Grippers bolt to this piece at the end of a robot arm. Its front follows ISO 9409-1-50-4-M6: Ø63 h8 spigot, Ø31.5 H7 recess, four M6 threads on Ø50, one 6 H7 dowel hole.

Measure from the arm body's front face, z = 0; the tool face is at z = 18. The body is Ø78 outside with a Ø64 bore, free for 1.7 mm. It has six M2.5 threads on Ø70, every 60° from 30°, 7.5 deep, and a 3 mm pin at 0° on radius 34.7, standing out 4. A Ø60 circuit board lies in its mouth; the board's screw heads reach z = 1.9, and the heads of its two cable ties z = 3.9. Lamps on the board must light a translucent rubber ring next to the body: Ø78 outside, 1.6 thick, 6.8 long, to be squeezed to 6.

Loads: 7 kg with its centre 100 ahead of the tool face, 54 N m of twist, splashed water. We build 500 a year.

The standard fixes the front, so the work is behind it. I turn the flange from 6061 bar and mill the slots and holes. A Ø74.8 skirt, 6 mm long, stands on the body and sets the rubber ring's squeeze exactly. A 1.5 mm pilot centres it in the bore, and a Ø61 hollow clears the board.

Six M2.5 screws go through the skirt from the front, with their heads sunk 3 mm beside the spigot, where a gripper can't foul them; there is room for a sealing washer under each. A slot over the body's pin takes the twist that friction doesn't: at most 54,000 / 34.7 = 1.6 kN. Six light slots, 4 wide and 3.5 deep, lie 15° from the screws.

The M6 holes end 2.5 mm before the hollow, so water can't reach the board through them. Black anodising leaves the fits masked.

The part in CadQuery (millimetres):

```python
"""Tool flange. Z runs back into the arm: the tool face is at z = -105, and the body's front face, the brief's z = 0, at z = -87."""

import cadquery as cq

TOOL_LENGTH = 105  # from J5 to the tool face
LEAD = 0.5  # lead-in chamfer
SLIP = 0.02  # off the radius of a pilot that slides in by hand
PITCH = {2: 0.4, 2.5: 0.45, 3: 0.5, 4: 0.7, 6: 1}
CLEARANCE = {2: 2.4, 2.5: 2.9, 3: 3.4, 4: 4.5, 8: 9}
PIN_SLOT = 3.05


class SMALL:
    """J4 to J6: compact size 17 strain-wave gear, 52 mm motor."""

    r = 39


LIGHT_RING = (-93, -87)
LIGHT_WALL = 1.6
TOOL_SHOULDER = -97.5
TOOL_SPIGOT, TOOL_RECESS, TOOL_BOLT_R, TOOL_THREAD = 63, (31.5, 6), 25, 6  # ISO 9409-1-50-4-M6
TOOL_SCREW_R, TOOL_SCREW, TOOL_SCREWS, TOOL_WASHER = 35, (2.5, 14), 6, (2.7, 5, 0.5)
TOOL_PIN_R = 34.7
TOOL_PIN_SLOT = 4.3
TOOL_BORE_R = 32
LIGHT_WAY = (4, 3.5, 15)
TOOL_BOARD_R = 30
TOOL_SCREW_SEAT = TOOL_SHOULDER + TOOL_SCREW[0] + TOOL_WASHER[2]


def circle_of(r, z, count, start=0):
    """Places on a bolt circle at height z."""
    return cq.Workplane("XY", origin=(0, 0, z)).polarArray(r, start, 360, count)


def tool_flange_holes():
    face, pitch = -TOOL_LENGTH, PITCH[TOOL_THREAD]
    screw_start = 180 / TOOL_SCREWS
    return [
        # tool screws: tapping drill, then thread
        circle_of(TOOL_BOLT_R, face, 4, 45).circle((TOOL_THREAD - pitch) / 2).extrude(7.5 + 3 * pitch),
        circle_of(TOOL_BOLT_R, face, 4, 45).circle(TOOL_THREAD / 2).extrude(7.5),
        # tool dowel
        circle_of(TOOL_BOLT_R, face, 1, 180).circle(TOOL_THREAD / 2).extrude(7),
        # flange screw heads
        circle_of(TOOL_SCREW_R, TOOL_SHOULDER, TOOL_SCREWS, screw_start)
        .circle((TOOL_WASHER[1] + 0.3) / 2)
        .extrude(TOOL_SCREW_SEAT - TOOL_SHOULDER),
        # flange screws
        circle_of(TOOL_SCREW_R, TOOL_SCREW_SEAT, TOOL_SCREWS, screw_start)
        .circle(CLEARANCE[TOOL_SCREW[0]] / 2)
        .extrude(LIGHT_RING[1] - TOOL_SCREW_SEAT + 1),
    ]


def make_tool_flange():
    face, (lip, back), spigot, recess = -TOOL_LENGTH, LIGHT_RING, TOOL_SPIGOT / 2 - SLIP, TOOL_RECESS[0] / 2
    skirt, pilot, inside = SMALL.r - LIGHT_WALL, TOOL_BORE_R - SLIP, TOOL_BOARD_R + 0.5

    # Half section (r, z), with its chamfers
    flange = (
        cq.Workplane("XZ")
        .polyline([
            (0, face + TOOL_RECESS[1]),
            (recess, face + TOOL_RECESS[1]),
            (recess, face + LEAD),
            (recess + LEAD, face),
            (spigot - LEAD, face),
            (spigot, face + LEAD),
            (spigot, TOOL_SHOULDER),
            (SMALL.r - 0.8, TOOL_SHOULDER),
            (SMALL.r, TOOL_SHOULDER + 0.8),
            (SMALL.r, lip),
            (skirt, lip),
            (skirt, back - 0.3),
            (skirt - 0.3, back),
            (pilot, back),
            (pilot, back + 1.2),
            (pilot - 0.3, back + 1.5),
            (inside, back + 1.5),
            (inside, lip + 1),
            (0, lip + 1),
        ])
        .close()
        .revolve(360, (0, 0, 0), (0, 1, 0))
    )

    light_ways = (
        circle_of(TOOL_SCREW_R, back - LIGHT_WAY[1], TOOL_SCREWS, -LIGHT_WAY[2])
        .rect(12, LIGHT_WAY[0])
        .extrude(2 * LIGHT_WAY[1])
    )
    pin_slot = (
        cq.Workplane("XY", origin=(TOOL_PIN_R, 0, back - TOOL_PIN_SLOT))
        .rect(12, PIN_SLOT)
        .extrude(2 * TOOL_PIN_SLOT)
    )
    flange = flange.cut(light_ways).cut(pin_slot)

    for holes in tool_flange_holes():
        flange = flange.cut(holes)
    return flange


result = make_tool_flange()
```
